A hollow steel column carries a turning load table. Its lower flange has to be designed; it joins the column to a gear and the bearing inside that gear. Heights are from the gear's top face.

- The bearing's outer ring, 340 mm outside and 326 mm inside, stands 2 mm above the gear. It must centre the column and be clamped by it.
- A fixed ring inside, 312 mm across, reaches up to 7 mm and must not be touched.
- Gear: twelve M8 threads on a 372 mm circle from 15 degrees; a 6 mm dowel at 0 degrees sets the direction.
- Column wall: 410 mm outside, 3 mm thick, welded on top.
- Loads: 7.4 kN down, 950 N m of tilt, 780 N m of torque.
- 200 a year.

One flat ring can do the joining, centring and clamping. It is laser cut from 8 mm S355 plate, welded to the column and only then faced to 7 mm, because welding warps a thin ring.

The same turning cuts a recess of 340.06 mm for the bearing ring. It is 1.96 mm deep against the ring's 2 mm. The screws close that 0.04 mm and so clamp the bearing. Above the recess the bore is 328 mm, which gives a 6 mm wide lip on the bearing and 8 mm of air round the fixed ring.

Friction carries the torque: 780 / 0.186 / 0.15 = 28 kN of clamping, or 2.3 kN for each M8 screw. The dowel only sets the direction, so its hole is an easy 6.2 mm. The outside is 414 mm, a 2 mm ledge for the weld round the column.

The model, in CadQuery:

```python
"""Column foot. Its screws draw it down on the gear; its recess is a little too shallow for the bearing's outer ring, and so clamps it."""

import cadquery as cq

CLEAR = {3: 3.4, 4: 4.5, 5: 5.5, 6: 6.6, 8: 9}
SLIP = 0.03  # play all round the bearing's ring, so the recess's diameter gets it twice
PRESS = 0.04  # comes off the recess's depth, so that the screws clamp the bearing's ring
DOWEL_FREE = 6.2  # drilled, for a pin that only clocks its piece and must leave room for an error of pitch
RING_TOP = 240
SLEW_OD = 340
SLEW_TOP = RING_TOP + 2  # the outer ring stands proud of the gear, and centres the column
SLEW_OUTER_LIP = 328
COLUMN_FOOT_D = 414
COLUMN_FOOT_T = 7
COLUMN_PCD = 372
COLUMN_SCREWS = 12


def half_section(points):
    """The half section of a turned piece, from (diameter, z) corners."""
    return cq.Workplane("XZ").polyline([(d / 2, z) for d, z in points]).close()


FOOT_PILOT, FOOT_RECESS = SLEW_OD + 2 * SLIP, SLEW_TOP - RING_TOP - PRESS  # turned to suit the pressed-in ring
FOOT_INSIDE = [(FOOT_PILOT + 0.6, 0), (FOOT_PILOT, 0.3), (FOOT_PILOT, FOOT_RECESS), (SLEW_OUTER_LIP, FOOT_RECESS)]

foot = (
    half_section([*FOOT_INSIDE, (SLEW_OUTER_LIP, COLUMN_FOOT_T), (COLUMN_FOOT_D, COLUMN_FOOT_T), (COLUMN_FOOT_D, 0)])
    .revolve(360, (0, 0, 0), (0, 1, 0))
    .copyWorkplane(cq.Workplane("XY"))
    .polarArray(COLUMN_PCD / 2, 15, 360, COLUMN_SCREWS)
    .circle(CLEAR[8] / 2)
    .cutBlind(COLUMN_FOOT_T)
    .pushPoints([(COLUMN_PCD / 2, 0)])
    .circle(DOWEL_FREE / 2)
    .cutBlind(COLUMN_FOOT_T)
)

result = foot
```
